- A battery carrier for a student race car: the pack comes out with it to the left, without tools, between heats.
- Packs: 106 to 110 long, 27 to 30 wide, 31 to 35 high, 180 g. Leads leave the left end, more than 22 above the floor.
- Datum: floor plate, under the pack's middle; x left, y rearward, z up, in mm. The pack lies along x.
- Ceiling at z = 40, with foam strips 8 thick.
- Hexagonal standoffs, 4.7 across flats, at (45, -23) and (45, 20), turned at random.
- A fixed guide on the right has sides at y = ±17.3 and an end wall at x = -68.5. An M4 thumb screw comes through that wall at y = 0, z = 10, and reaches 6 in.
- Load: 2 N in braking and bends, plus barrier knocks.
- 20 a year.

The pack has to travel with its carrier, so this is a drawer: a floor, a back wall, a head on the left and a lip at the far end. The bay is 113.5 x 30.8 mm, and a foam strip at the lip takes up the length. The floor is 1.4 mm thick, which leaves 38.6 mm of height, so even a 31 mm pack touches the foam above.

The back wall ties head to lip. Between the widest pack's room and the guide there is little space, so it is 1.6 mm thick and ends at y = 17.0, 0.3 mm clear of the guide.

Two forks in the head slide onto the standoffs. Their 5.8 mm bores pass the hexagon's corners in any position. The lip is 9 mm thick and holds an M4 insert, so one screw pulls everything home. Its lower and side edges are bevelled by 3 mm to find the guide.

The head is 20 mm high, below the leads. PETG prints upright, floor down.

The model, in FreeCAD:

```python
"""Left cradle. A drawer that holds the pack at both ends and comes out with it. Its origin is under the pack's middle."""

import FreeCAD as App
import Part
from FreeCAD import Vector

COLUMN_X, COLUMN_Y = 45, (-97, -54)
BATTERY, BATTERY_Y = (108, 28, 33), -74
BAY_PLAY, END_GAP = 1.4, 5.5
CRADLE_X, CRADLE_Y, CRADLE_H, CRADLE_POCKET, CRADLE_WALL = (41, 64), (-94, -50), 20, (6, 36), 2.5
DIMPLE_D, DIMPLE_DEPTH, DIMPLE_AT = 3, 1.5, (-1.5, 15)
FORK_D = 9
FORK_BORE, FORK_LEAD = 5.8, 0.8  # passes a standoff's corners however it is turned
CRADLE_FLOOR, FLOOR_INSET, DRAWER_WALL, DRAWER_RIB = 1.4, 4, 1.6, 12
DRAWER_LIP, DRAWER_CHEEK, DRAWER_BEVEL = 9, 12, 3
BAY_HALF = BATTERY[1] / 2 + BAY_PLAY
DRAWER_HALF = BAY_HALF + DRAWER_WALL
LIP_X = -BATTERY[0] / 2 - END_GAP
DRAWER_END = LIP_X - DRAWER_LIP
THUMB_INSERT = (5, 6)
LEFT = Vector(1, 0, 0)
RIGHT = Vector(-1, 0, 0)
BACK = Vector(0, 1, 0)
FORE = Vector(0, -1, 0)
UP = Vector(0, 0, 1)


def span(x, y, z):
    """A block between the two limits of x, y and z."""
    return Part.makeBox(x[1] - x[0], y[1] - y[0], z[1] - z[0], Vector(x[0], y[0], z[0]))


def outline(corners, y=None):
    """A face through corners (x, y), or through corners (x, z) of the upright plane at y."""
    if y is None:
        points = [Vector(a, b, 0) for a, b in corners]
    else:
        points = [Vector(a, y, b) for a, b in corners]
    return Part.Face(Part.makePolygon(points + points[:1]))


def tongue(y, radius, tail):
    """A block, round about the standoff at y, whose tail runs through points (x, half width)."""
    start, stop = Vector(COLUMN_X, y - radius, 0), Vector(COLUMN_X, y + radius, 0)
    arc = Part.Arc(start, Vector(COLUMN_X + radius, y, 0), stop).toShape()
    points = [Vector(a, y + b, 0) for a, b in tail] + [Vector(a, y - b, 0) for a, b in reversed(tail)]
    sides = Part.makePolygon([stop] + points + [start])
    return Part.Face(Part.Wire([arc] + sides.Edges)).extrude(UP * CRADLE_H)


BAY_POSTS = [y - BATTERY_Y for y in COLUMN_Y]

front, back = (y - BATTERY_Y for y in CRADLE_Y)
inner, end, prong, bore = CRADLE_X[0], BATTERY[0] / 2, COLUMN_X - FORK_D / 2, FORK_BORE / 2
cheek, edge = LIP_X + DRAWER_CHEEK, FLOOR_INSET - BATTERY[1] / 2
taper = DRAWER_HALF + edge

# the head, whose two forks straddle the standoffs
head = outline([(inner, front), (CRADLE_X[1], front), (CRADLE_X[1], back), (inner, back), (inner, BAY_HALF), (end, BAY_HALF),
                (end, -BAY_HALF), (inner, -BAY_HALF)]).extrude(UP * CRADLE_H)
corners = [e for e in head.Edges
           if abs(e.CenterOfMass.x - CRADLE_X[1]) < 0.01 and abs(e.CenterOfMass.z - CRADLE_H / 2) < 0.01]
head = head.makeFillet(1.5, corners)
for y in BAY_POSTS:
    head = head.fuse(tongue(y, FORK_D / 2, [(prong, FORK_D / 2)]))
    head = head.cut(tongue(y, bore, [(prong + 2, bore), (prong, bore + FORK_LEAD)]))

floor = outline([(DRAWER_END, -DRAWER_HALF), (cheek, -DRAWER_HALF), (cheek + taper, edge), (inner - taper, edge), (inner, -DRAWER_HALF), (end, -DRAWER_HALF),
                 (end, BAY_HALF), (DRAWER_END, BAY_HALF)]).extrude(UP * CRADLE_FLOOR)
# the back wall stiffens the floor and ties the head to the lip
rise = CRADLE_H - DRAWER_RIB
back_wall = outline([(DRAWER_END, 0), (end, 0), (end, CRADLE_H), (inner, CRADLE_H), (inner - rise, DRAWER_RIB), (LIP_X + rise, DRAWER_RIB), (LIP_X, CRADLE_H), (DRAWER_END, CRADLE_H)],
                    BAY_HALF).extrude(BACK * DRAWER_WALL)
front_wall = outline([(DRAWER_END, 0), (cheek, 0), (cheek, CRADLE_H - DRAWER_CHEEK), (LIP_X, CRADLE_H), (DRAWER_END, CRADLE_H)],
                     -BAY_HALF).extrude(FORE * DRAWER_WALL)
lip = span((DRAWER_END, LIP_X), (-BAY_HALF, BAY_HALF), (0, CRADLE_H))
part = head.multiFuse([floor, back_wall, front_wall, lip]).removeSplitter()

nose = [e for e in part.Edges
        if all(abs(v.X - DRAWER_END) < 0.01 for v in e.Vertexes) and e.CenterOfMass.z < CRADLE_H - 0.01]
part = part.makeChamfer(DRAWER_BEVEL, nose)
part = part.cut(Part.makeCylinder(THUMB_INSERT[0] / 2, THUMB_INSERT[1] + 1.2, Vector(DRAWER_END, 0, CRADLE_H / 2), LEFT))

middle, recess = (front + back) / 2, CRADLE_X[1] - CRADLE_POCKET[0]
part = part.cut(span((recess, CRADLE_X[1]), (middle - CRADLE_POCKET[1] / 2, middle + CRADLE_POCKET[1] / 2), (CRADLE_WALL, CRADLE_H)))
part = part.cut(Part.makeCone(DIMPLE_D / 2, 0, DIMPLE_DEPTH, Vector(recess, *DIMPLE_AT), RIGHT))

result = part.removeSplitter()
Part.show(result)
```
